A fixed 1 mm steel pin carries a gear in a small servo. Its upper end is held by a nylon cover, and this part goes between the two.

- The pin's diameter is 1.002 to 1.008 mm. It enters from below when the cover is lowered on, out of the assembler's sight, and reaches 1.35 mm past the cover's boss face.
- It must slip in, yet hold the gear's position as closely as possible.
- Side load at stall: about 70 N.
- The nylon boss has room for a part up to 2.3 mm across and 1.6 mm deep, and the part must stay in the cover by itself.
- Yearly need: 100,000.

Pressure on the nylon decides the size. The bare pin would bear on 1.0 x 1.35 mm, which is 52 MPa at 70 N. A bush 2 mm across and 1.5 mm long brings that down to 70 / (2 × 1.5) = 23 MPa.

It is turned from brass bar and reamed to 1.01 mm. That leaves at most 0.008 mm of play on the pin, closer than a moulded hole could hold. The pin enters blind, so the lower end has a wide 90° countersink, 1.4 mm across at its mouth.

The outside is a plain cylinder that presses into the boss. A 0.1 mm chamfer on the upper edge starts it straight.

CAD program (OpenSCAD, mm):

```openscad
// Pin bush. Spreads the load of the pin over twice its width of nylon

$fn = 96;

lead_in = 0.1;
pin_d = 1;
pin_bush_d = 2;
pin_bush_l = 1.5;
pin_bush_play = 0.01;

hole_r = (pin_d + pin_bush_play) / 2;
sink_r = pin_d / 2 + 2 * lead_in;

rotate_extrude()
    polygon([
        [sink_r, 0],
        [pin_bush_d / 2, 0],
        [pin_bush_d / 2, pin_bush_l - lead_in],
        [pin_bush_d / 2 - lead_in, pin_bush_l],
        [hole_r, pin_bush_l],
        [hole_r, sink_r - hole_r], // 90 degree countersink
    ]);
```
